- Closes the rear of a racing drone over its electronics; 300 needed yearly.
- Datum: centre of the front rim, z forward, y up, angles from x.
- Meets a 65 mm tube of 61.8 mm bore. A 1 mm rib at 67.5° stands 2.5 mm into the bore, and the tail must fit one way only.
- The tube's rim has a moulding vestige at the bottom, 6 mm wide and under 0.7 high.
- Four M2 × 12 screws with 3.8 mm heads, radius 28.5, at 0, 90, 180 and 270°, driven from behind.
- Boards reach to z −35, at most 29 mm from the axis. A USB plug of 12.4 × 6.5 mm enters from below at z −20.
- Four fins, 10 mm thick and level with the rim, run out from the tube along the 45° lines to the motors, 106 mm from the axis. The motors' 27 mm bells turn behind z −6.5.
- Three 1.7 mm leads from each motor come in along the 45° lines, within 5.5 mm of the rim.
- Propeller tips pass 36.5 mm from the axis at z −25, on the same lines.
- Warm air must leave.
- A 5 mm peg on the axis carries the 7.6 N craft before a start. A thin aerial leaves beside it.

The parts inside set the front of this cone and the propeller tips limit it, so it narrows from 65 mm at the rim to 7.6 mm at the tip, 117 mm behind. It is moulded in PC-ABS with 1.6 mm walls.

Four fairings, 12 mm deep, cover the motor leads and curve into the cone ahead of the blade tips, leaving about 4.6 mm.

The screws sit in grooves 4.4 mm wide, which clear their heads and draw with the mould. A 2 mm lug under each head takes the clamping.

Four unevenly spaced tongues centre the tail. In any wrong quarter turn one of them meets the tube's rib. A pocket 0.7 mm deep in the rim clears the vestige.

In the twenty air outlets cavity and core meet at 4° to the pull, so they need no slides; only the USB window has one. The peg's socket is 12 mm deep with a floor that carries the craft.

The part in CadQuery (millimetres):

```python
"""Tail."""

import math
import cadquery as cq

TUBE_R = 32.5
WALL = 1.6
BORE_R = TUBE_R - WALL
THIN_WALL = 1.2  # fairings, screw grooves and the peg's boss
DRAFT = 0.5
TAPER = math.tan(math.radians(DRAFT))
TAIL_L = 117
TAIL = ((0, TUBE_R), (-59, 23.4), (-TAIL_L, 3.8))
OUTLETS, OUTLET_W, OUTLET_L, OUTLET_Z = 20, 2.3, 13, -65.5
SHUT_OFF = 4  # degrees to the pull at which the tail's cavity and core meet in the outlets
GATE_W = 6
RELIEF_W, RELIEF_DEPTH, RELIEF_LAND = GATE_W + 2, 0.7, 0.5  # a pocket in the tail's rim takes the gate's vestige
TAIL_ROOM_Z, PEG_PLAY, PEG_DEPTH = -109, 0.3, 12  # blind socket in the tail's tip for the stand's peg
FIN_ANGLE = 45
FIN_T = 10
ROOT_R = 3
FAIRING_L, FAIRING_TIP, FAIRING_KNEE, FAIRING_BEND_R, FAIRING_BEND, FAIRING_TAPER = 12, 89, 52.5, 24, 55, 2
TAIL_SCREW_R, GROOVE_W, GROOVE_L, LUG_T = 28.5, 4.4, 60, 2
M2_MEDIUM = 2.4
TONGUE_ANGLES, TONGUE_W, TONGUE_T, TONGUE_H = (112.5, 157.5, 247.5, 337.5), 5, 1.3, 3  # pilot of the tail
EAR_R = 30.6
WHIP_X = 4.9
WHIP_HOLE_D = 1.5
BOARD_T = 1.6
NUT_M3_H = 2.4
GROMMET_FRONT = 5.4
GROMMET_FREE_BACK = 3
FRONT_SQUEEZE, BACK_SQUEEZE = 0.7, 0.4
GROMMET_BACK = GROMMET_FREE_BACK - BACK_SQUEEZE
GROMMET_L = GROMMET_FRONT + BOARD_T + GROMMET_BACK
ESC_Z = -NUT_M3_H - GROMMET_FRONT - BOARD_T  # rear face of each board
FC_Z = ESC_Z - GROMMET_L + FRONT_SQUEEZE
FC_W = 38
USB_W, USB_H, USB_Z = 14, 8.5, FC_Z - 1.65  # window in the belly for a USB-C plug, 12.35 x 6.5
ROD_D = 5


def polar(r, angle):
    return r * math.cos(math.radians(angle)), r * math.sin(math.radians(angle))


def around(part, count, start=0):
    """Evenly spaced copies of a part about the tail's axis."""
    return at_angles(part, [start + i * 360 / count for i in range(count)])


def at_angles(part, angles):
    copies = [solid.rotate(cq.Vector(0, 0, 0), cq.Vector(0, 0, 1), angle) for angle in angles for solid in part.solids().vals()]
    return cq.Workplane(obj=cq.Compound.makeCompound(copies))


def skin_radius(profile, z, wall=0):
    arc = cq.Edge.makeThreePointArc(*[cq.Vector(r, 0, station) for station, r in profile])
    center = arc.arcCenter()
    return center.x + math.sqrt((arc.radius() - wall) ** 2 - (z - center.z) ** 2)


def ogive(profile, wall=0, ends=None):
    """The body of revolution under an arc; with a wall, the room inside it."""
    first, last = ends or (profile[0][0], profile[-1][0])
    points = [(skin_radius(profile, z, wall), z) for z in (first, (first + last) / 2, last)]
    return (
        cq.Workplane("XZ")
        .moveTo(*points[0])
        .threePointArc(points[1], points[2])
        .lineTo(0, last)
        .lineTo(0, first)
        .close()
        .revolve(360, (0, 0, 0), (0, 1, 0))
    )


def turned(*outline):
    """A round part from its half section, as (radius, height)."""
    return cq.Workplane("XZ").polyline(outline).close().revolve(360, (0, 0, 0), (0, 1, 0))


def fairing_solid(wall=0):
    """The pointed back of one fin, curving into the tail cone; with a wall, the channel for the motor leads."""
    half, start = FIN_T / 2 - wall, FAIRING_TIP + 5
    rise, flare = polar(30, FAIRING_TAPER)
    past = 1 if wall else 0
    (mid_x, mid_z), (end_x, end_z) = [polar(FAIRING_BEND_R, 90 + bend) for bend in (FAIRING_BEND / 2, FAIRING_BEND)]
    bend_z = -FAIRING_L - FAIRING_BEND_R
    trailing_edge = (
        cq.Workplane("XZ")
        .moveTo(start, -FAIRING_L)
        .lineTo(FAIRING_KNEE, -FAIRING_L)
        .threePointArc((FAIRING_KNEE + mid_x, bend_z + mid_z), (FAIRING_KNEE + end_x, bend_z + end_z))
        .polarLine(16, 180 + FAIRING_BEND)
    )
    point = (0, -FAIRING_L - 1 + 1.6 * wall)
    flank = cq.Edge.makeTangentArc(cq.Vector(half, 0), cq.Vector(-flare, -rise), cq.Vector(*point)).positionAt(0.5)
    section = (
        cq.Sketch()
        .arc((half, 0), (flank.x, flank.y), point)
        .arc(point, (-flank.x, flank.y), (-half, 0))
        .segment((-half, 0), (-half - flare, rise))
        .segment((-half - flare, rise), (half + flare, rise))
        .segment((half + flare, rise), (half, 0))
        .assemble()
        .vertices("<Y")
        .fillet(1.5 - wall / 2)
    )
    side_view = (
        cq.Workplane("XZ")
        .polyline([(15, 0), (FAIRING_TIP - FAIRING_L + past, 0), (FAIRING_TIP + 3 + past, -FAIRING_L - 3), (FAIRING_TIP + 3, -60), (15, -60)])
        .close()
        .extrude(FIN_T, both=True)
    )
    return (
        cq.Workplane("YZ", origin=(start, 0, 0))
        .placeSketch(section)
        .sweep(trailing_edge, transition="transformed")
        .intersect(side_view)
    )


def screw_grooves(wall=0):
    width, spread = GROOVE_W + 2 * wall, 2 * GROOVE_L * TAPER
    groove = (
        cq.Workplane("XY", origin=(TAIL_SCREW_R + 5, 0, 0 if wall else -LUG_T))
        .slot2D(10 + width, width)
        .workplane(offset=-GROOVE_L)
        .slot2D(10 + width + spread, width + spread)
        .loft(ruled=True)
    )
    return around(groove, 4)


def tail_skin():
    """Cone and fairings as one solid, with the screws' grooves."""
    skin = ogive(TAIL).union(around(fairing_solid(), 4, FIN_ANGLE))
    cone = skin.faces().sort(lambda f: f.Area())[-1]
    return (
        cone.edges()
        .filter(lambda e: -45 < e.positionAt(0.5).z < -0.01 and abs(e.positionAt(0.5).y) > 1)
        .fillet(ROOT_R)
        .cut(screw_grooves())
    )


def tongues():
    """Four ribs that run out of the cone's wall into the tube's bore."""
    outer, foot = BORE_R - 0.3, -20
    spread = -2 * foot * TAPER
    rib = (
        cq.Workplane("XY", origin=(outer - TONGUE_T + 2, 0, TONGUE_H + foot))
        .rect(4 + spread, TONGUE_W + spread)
        .extrude(-foot, taper=DRAFT)
        .intersect(turned((0, foot), (TUBE_R, foot), (TUBE_R, 0), (outer, 0), (outer, TONGUE_H - 0.5), (outer - 0.5, TONGUE_H), (0, TONGUE_H)))
    )
    return at_angles(rib, TONGUE_ANGLES)


def peg_socket():
    mouth = (ROD_D + PEG_PLAY) / 2
    return turned((0, -TAIL_L), (mouth, -TAIL_L), (mouth - PEG_DEPTH * TAPER, PEG_DEPTH - TAIL_L), (0, PEG_DEPTH - TAIL_L))


def tail_room():
    boss = (ROD_D + PEG_PLAY) / 2 + THIN_WALL
    boss_z = PEG_DEPTH + THIN_WALL - TAIL_L
    screw_holes = cq.Workplane("XY").polarArray(TAIL_SCREW_R, 0, 360, 4).circle(M2_MEDIUM / 2).extrude(-LUG_T)
    # relief for the vestige of the tube's gate
    relief = (
        cq.Workplane("XY")
        .circle(TUBE_R - RELIEF_LAND)
        .circle(EAR_R)
        .extrude(-RELIEF_DEPTH)
        .intersect(cq.Workplane("XY", origin=(0, -TUBE_R / 2, 0)).rect(RELIEF_W, TUBE_R).extrude(-RELIEF_DEPTH))
    )
    return (
        ogive(TAIL, WALL, (0, TAIL_ROOM_Z))
        .cut(screw_grooves(THIN_WALL))
        .cut(tongues())
        .cut(turned((0, -TAIL_L), (boss + 2 * PEG_DEPTH * TAPER, -TAIL_L), (boss, boss_z), (0, boss_z)))
        .union(around(fairing_solid(THIN_WALL), 4, FIN_ANGLE))
        .union(screw_holes)
        .union(relief)
    )


def outlets(side):
    """The outer (1) or inner (-1) half of the air outlets; each widens the way its half of the mould leaves."""
    narrow, wide, end = OUTLET_W / 2, OUTLET_W / 2 + 2 * OUTLET_L * TAPER, side * OUTLET_L / 2
    middle = cq.Plane(
        origin=(skin_radius(TAIL, OUTLET_Z, WALL / 2), 0, OUTLET_Z),
        xDir=(0, 1, 0),
        normal=(1, 0, -math.tan(math.radians(SHUT_OFF))),
    )
    outline = (
        cq.Sketch()
        .polygon([(-narrow, end), (-wide, -end), (wide, -end), (narrow, end), (-narrow, end)])
        .vertices()
        .fillet(0.8)
    )
    slot = cq.Workplane(middle).placeSketch(outline).extrude(5 * side)
    return around(slot, OUTLETS, 180 / OUTLETS)


def usb_window():
    depth = TUBE_R - FC_W / 2
    spread = depth * math.tan(math.radians(2 * DRAFT))
    inner = cq.Sketch().rect(USB_W, USB_H).vertices().fillet(2)
    outer = cq.Sketch().rect(USB_W + 2 * spread, USB_H + 2 * spread).vertices().fillet(2 + spread)
    return (
        cq.Workplane("XZ", origin=(0, -FC_W / 2 - 3, USB_Z))
        .placeSketch(inner, outer.moved(cq.Location(cq.Vector(0, 0, depth))))
        .loft(ruled=True)
    )


def make_tail():
    pilots = tongues().intersect(cq.Workplane("XY").circle(TUBE_R).extrude(2 * TONGUE_H))
    whip_hole = cq.Workplane("XY", origin=(WHIP_X, 0, -TAIL_L)).circle(WHIP_HOLE_D / 2).extrude(PEG_DEPTH)
    return (
        tail_skin()
        .cut(tail_room())
        .cut(outlets(1))
        .cut(outlets(-1))
        .cut(usb_window())
        .cut(peg_socket())
        .union(pilots)
        .cut(whip_hole)  # way out for the video aerial
    )


result = make_tail()
```
